- Closes the control box on the side of a benchtop robot. Inside are a 220 V temperature controller, a heater relay, an air valve and a regulator.
- The box is fixed by its right wall. Its rear and left side are open, so that a fitter can reach in from both.
- Datum: the right wall's outer face, the front face and the underside.
- Rear rims lie 108.5 mm behind the front, with M3 nuts 21 and 81 mm from the right wall, at heights 11 and 284 mm.
- The left rim lies 100.5 mm from the right wall, with M3 nuts 11 mm behind the front, at heights 70 and 255 mm.
- The box is 295 mm high. A stud on its right wall earths it.
- About 10 W of heat must get out. No finger may reach live parts.
- Indoor factory air; 300 needed a year.

Two open sides that meet at a corner call for one L-shaped sheet with a single bend. It is 1.5 mm DC01, laser-cut, folded and powder-coated.

The lid covers 102 mm of rear and 110 mm of side over the full 295 mm, and lies flat on the rims. Six M3 screws hold it. Their holes are 3.8 mm, so a small error in the bend does not stop a screw from entering.

For the heat there are eight slots in the rear, four low and four high, so that warm air leaves at the top and draws cool air in below. Each is 50 x 3 mm, too narrow for a finger.

The lid has no earth stud. It depends on its screws for earth, and if their heads sat on paint, a loose 220 V wire could make the lid live. So the four rear holes are masked before painting, which leaves bare steel, 8 mm across, on the outer face under the 5.7 mm heads. The box's designer is asked to have the four rear nuts pressed in before painting and their threads plugged. With the lid screwed on, the stud is out of reach, so on every box the path is measured from the bare steel beside a head to the earth pin of the robot's mains inlet. It may not exceed 0.1 ohm. A film of grease over the heads and the bare steel then keeps rust out.

The part in CadQuery (millimetres):

```python
"""Side box lid. x = 0 is the middle of the box's width, so the right wall's outer face is at x = 51; y runs back from the front face, z up from the underside."""

import cadquery as cq

CLEAR = {3: 3.4, 4: 4.5, 5: 5.5, 6: 6.6, 8: 9}  # ISO 273 medium
SHEET_T = 1.5
BOX_W = 102
BOX_H = 295
BOX_D = 110
LID_REAR_SCREWS, LID_SIDE_SCREWS = [(x, z) for x in (-30, 30) for z in (11, BOX_H - 11)], [(11, 70), (11, 255)]

# Sheet bent square at an inside radius of one thickness.
lid = (
    cq.Workplane("XY")
    .moveTo(BOX_W / 2, BOX_D)
    .lineTo(-BOX_W / 2 + 2 * SHEET_T, BOX_D)
    .tangentArcPoint((-2 * SHEET_T, -2 * SHEET_T))
    .lineTo(-BOX_W / 2, 0)
    .lineTo(-BOX_W / 2 + SHEET_T, 0)
    .lineTo(-BOX_W / 2 + SHEET_T, BOX_D - 2 * SHEET_T)
    .tangentArcPoint((SHEET_T, SHEET_T))
    .lineTo(BOX_W / 2, BOX_D - SHEET_T)
    .close()
    .extrude(BOX_H)
)

rear = cq.Workplane("XZ", origin=(0, BOX_D, 0))
side = cq.Workplane("YZ", origin=(-BOX_W / 2, 0, 0))

lid = lid.cut(rear.pushPoints(LID_REAR_SCREWS).circle((CLEAR[3] + 0.4) / 2).extrude(SHEET_T))  # masked 8 across on the outer face before painting: these screws earth the lid
lid = lid.cut(side.pushPoints(LID_SIDE_SCREWS).circle((CLEAR[3] + 0.4) / 2).extrude(SHEET_T))
lid = lid.cut(rear.pushPoints([(0, z + 7 * k) for z in (45, 225) for k in range(4)]).slot2D(50, 3).extrude(SHEET_T))  # vents

result = lid
```
